Lid of a pool robot's dry housing; it carries motors and pumps. Datum: housing axis, z above the floor.
- Tub flange 124 x 152 mm at z = 103, cord seal on a 101 x 129 mm path; bosses at (±57; 0, ±42), (±24, ±71); 4 mm peg at (57, -26).
- Two 230 g motors at (-22, -36) and (22, 36), on plates whose tops lie at z = 100; plate screws 47 mm apart, at -45° to x. 13 mm pilots.
- Each 4 mm shaft passes two 4 x 12 x 4 lip seals.
- Circuit board below: top at z = 91.6, screws at (34, -48), (34, 8) and opposite.
- Pump floor above, at z = 116.5: screws at (33, -48), (49, 5) and opposite.
- Turret towers at (±69; -10, 34), z = 106.5, carry everything.
- 4 mm light pipe at (0, 0); an 8 mm port at (-33, 24) for the leak test, then closed by a soft bung that about 1 bar from a venting cell drives out. No hard plug may take its place.
- 30 kPa outside; cells inside. 300,000 a year.

Water pushes on this lid with 0.03 x 101 x 129 = 390 N, and if it sags the motors lean, seals and all, and carry the impellers toward the walls of their throats in the pump floor, 0.8 mm away. Stiffness therefore decides the shape. A plate of 3.5 mm gets 2.2 mm ribs that rise 6 mm above it: three along, four across, with ribs crossing at both motor axes.

It is moulded in flame-retardant PC-ABS, which puts every seat in one part. Each motor's pilot and its seals sit in round recesses on one axis, so that the shaft runs true in the lips. The seal bores are 11.7 to 11.9 mm for 12 mm seals, a press fit. The seals end 0.4 mm above the bore's straight part.

Bosses reach down to the motor plates and the board, and up to the pump floor. All their screw holes are blind, so none leaks. Two ears on each side take the turret's screws outside the seal. A spigot, 2.8 mm deep, guides the lid into the tub.

The model, in FreeCAD:

```python
"""Pod lid."""

import math
import FreeCAD as App
import Part
from FreeCAD import Vector

DRAFT = 0.7
LEAST_DRAFT = 0.55
PILOT_D, CLEAR_D, BOSS_D = 2.15, 3.3, 6.6  # for 2.9 thread-forming screws
SCREW_L = 9.5
POD = (96, 124, 16)
POD_WALL = 3.5
LID_Z = 103
LID_TOP = LID_Z + POD_WALL
FLANGE = (124, 152, 30)
POD_RIB, LID_RIB_Z = 2.2, 112.5  # at 30 kPa the motors sink by 0.2
LID_SCREWS = [*((x, y) for x in (-57, 57) for y in (-42, 0, 42)), *((x, y) for x in (-24, 24) for y in (-71, 71))]
POD_EARS = [(x, y) for x in (-69, 69) for y in (-10, 34)]
KEY_AT = (57, -26)
KEY_D = 4
RELIEF_AT, RELIEF_D = (-33, 24), 8  # the port for the leak test, and for the gas of a venting cell
PIPE_D = 4
PUMP_X, PUMP_Y = -22, -36
MOTOR_PILOT_D = 13
BRACKET_T, BRACKET_PITCH, BRACKET_TURN, BRACKET_Z = 2, 47, -45, 98
SHAFT_SEAL_D, SHAFT_SEAL_H, SHAFT_SEAL_Z = 12, 4, 104.5  # two radial shaft seals 4 x 12 x 4 on each shaft, with grease between them
SEAL_TOP = SHAFT_SEAL_Z + 2 * SHAFT_SEAL_H
PUMP_FLOOR_Z = 116.5
PUMP_POSTS = [(33, -48), (-33, 48), (-49, -5), (49, 5)]
BOARD_Z = 90
BOARD_T = 1.6
BOARD_SCREWS = [(34, -48), (-34, 48), (34, 8), (-34, -8)]
UP = Vector(0, 0, 1)
HALF_TURNS = [App.Placement(Vector(), App.Rotation(UP, angle)) for angle in (0, 180)]
PUMPS = [turn * App.Placement(Vector(PUMP_X, PUMP_Y, 0), App.Rotation()) for turn in HALF_TURNS]
BRACKETS = [pump * App.Placement(Vector(), App.Rotation(UP, BRACKET_TURN)) for pump in PUMPS]
BRACKET_SCREWS = [bracket.multVec(Vector(side * BRACKET_PITCH / 2, 0, 0)) for bracket in BRACKETS for side in (-1, 1)]


def slope(degrees):
    return math.tan(math.radians(degrees))


def outline(width, length, radius, z, grow=0.0):
    """The wire of an oblong at height z, grown all round by so much."""
    x, y = width / 2 + grow, length / 2 + grow
    if not radius:
        return Part.makePolygon([Vector(a * x, b * y, z) for a, b in ((-1, -1), (1, -1), (1, 1), (-1, 1), (-1, -1))])
    radius += grow
    arcs = []
    for a, b, start in ((1, 1, 0), (-1, 1, 90), (-1, -1, 180), (1, -1, 270)):
        circle = Part.Circle(Vector(a * (x - radius), b * (y - radius), z), UP, radius)
        arcs.append(Part.ArcOfCircle(circle, math.radians(start), math.radians(start + 90)))
    edges = []
    for arc, following in zip(arcs, [*arcs[1:], arcs[0]]):
        edges += [arc.toShape(), Part.LineSegment(arc.EndPoint, following.StartPoint).toShape()]
    return Part.Wire(edges)


def drafted(size, root, tip, grow=0.0, draft=DRAFT):
    """A prism with this (width, length, radius) at its tip, which widens by its draft toward its root."""
    return Part.makeLoft([outline(*size, root, grow + abs(tip - root) * slope(draft)), outline(*size, tip, grow)], True, True)


def post(d, root, tip, draft=DRAFT):
    """A round boss or core pin, d across at its tip."""
    return Part.makeCone(d / 2 + abs(tip - root) * slope(draft), d / 2, abs(tip - root), Vector(0, 0, root), Vector(0, 0, tip - root))


def pilot(mouth, end):
    """The cored hole for a thread-forming screw."""
    return post(PILOT_D, mouth, end, LEAST_DRAFT)


def turned(profile):
    """A solid of revolution about z, from (r, z)."""
    points = [Vector(r, 0, z) for r, z in profile]
    return Part.Face(Part.makePolygon([*points, points[0]])).revolve(Vector(), UP, 360)


def copies(points, *shapes):
    """The shapes, moved to each of the points."""
    return [shape.translated(Vector(*point)) for point in points for shape in shapes]


lid = Part.Face(outline(*FLANGE, LID_Z)).extrude(Vector(0, 0, POD_WALL))
ears = []
for x, y in POD_EARS:
    side = math.copysign(1, x)
    start, end = Vector(x, y - 6, LID_Z), Vector(x, y + 6, LID_Z)
    arc = Part.Arc(start, Vector(x + side * 6, y, LID_Z), end).toShape()
    sides = Part.makePolygon([end, Vector(x - side * 10, y + 6, LID_Z), Vector(x - side * 10, y - 6, LID_Z), start])
    ears.append(Part.Face(Part.Wire([arc, *sides.Edges])).extrude(Vector(0, 0, POD_WALL)))
lid = lid.fuse(ears).removeSplitter()
lid = lid.cut([Part.makeCylinder(CLEAR_D / 2, POD_WALL, Vector(x, y, LID_Z)) for x, y in LID_SCREWS + POD_EARS])
lid = lid.cut(copies([KEY_AT], post(KEY_D + 0.3, LID_Z, LID_TOP)) + copies([RELIEF_AT], post(RELIEF_D, LID_TOP, LID_Z)))

# a spigot in the tub, and ribs against the water's pressure
spigot_ring = drafted(POD, LID_Z + 1, LID_Z - 2.8, 0.9 - POD_WALL, 4).cut(drafted(POD, LID_Z - 3, LID_Z + 2, -0.8 - POD_WALL))
lid = lid.fuse(spigot_ring)
lid = lid.fuse(copies([(x, 0) for x in (PUMP_X, 0, -PUMP_X)], drafted((POD_RIB, 132, 0), LID_TOP - 1, LID_RIB_Z)))
lid = lid.fuse(copies([(0, k * PUMP_Y / 3) for k in (-3, -1, 1, 3)], drafted((104, POD_RIB, 0), LID_TOP - 1, LID_RIB_Z)))
lid = lid.removeSplitter()

# each motor's bracket bears on a ring with two wings; over it lie the two shaft seals, 0.2 tight in their bore and all but flush with its mouth
bearings = [
    post(SHAFT_SEAL_D + 6, LID_TOP - 1, SEAL_TOP + 0.6),
    post(MOTOR_PILOT_D + 4, LID_Z + 1, BRACKET_Z + BRACKET_T),
    drafted((POD_RIB, 25, 0), LID_Z + 1, BRACKET_Z + BRACKET_T),
]
lid = lid.fuse([shape.transformed(bracket.toMatrix()) for bracket in BRACKETS for shape in bearings])
seat, mouth, spigot = SHAFT_SEAL_D / 2 - 0.14, SEAL_TOP - 0.4, MOTOR_PILOT_D / 2 + 0.05
motor_seat = [(0, BRACKET_Z + 1), (spigot + 0.9, BRACKET_Z + 1), (spigot, BRACKET_Z + 2.5), (spigot, LID_Z - 0.5), (2.75, LID_Z - 0.5)]
seal_seat = [(2.75, SHAFT_SEAL_Z), (seat, SHAFT_SEAL_Z), (seat + (mouth - SHAFT_SEAL_Z) * slope(LEAST_DRAFT), mouth), (seat + 0.8, mouth + 2), (0, mouth + 2)]
bore = turned(motor_seat + seal_seat)
lid = lid.cut([bore.transformed(bracket.toMatrix()) for bracket in BRACKETS])

lid = lid.fuse(copies(BRACKET_SCREWS, post(BOSS_D, LID_Z + 1, BRACKET_Z + BRACKET_T), post(BOSS_D - 0.4, LID_TOP - 1, BRACKET_Z + SCREW_L + 2.7)))
lid = lid.cut(copies(BRACKET_SCREWS, pilot(BRACKET_Z, BRACKET_Z + SCREW_L + 0.7)))

lid = lid.fuse(copies(BOARD_SCREWS, post(BOSS_D - 0.4, LID_Z + 1, BOARD_Z + BOARD_T)))
lid = lid.cut(copies(BOARD_SCREWS, pilot(BOARD_Z, LID_Z)))

lid = lid.fuse(copies(PUMP_POSTS, post(BOSS_D, LID_TOP - 1, PUMP_FLOOR_Z)))
lid = lid.cut(copies(PUMP_POSTS, pilot(PUMP_FLOOR_Z + 1, LID_TOP)))

lid = lid.fuse(post(10.5, LID_TOP - 1, LID_RIB_Z))
lid = lid.cut([post(PIPE_D + 0.1, LID_RIB_Z, LID_Z, LEAST_DRAFT), Part.makeCylinder(PIPE_D / 2 + 1.2, 2.1, Vector(0, 0, LID_RIB_Z - 2.1))])

result = lid.removeSplitter()
Part.show(result)
```
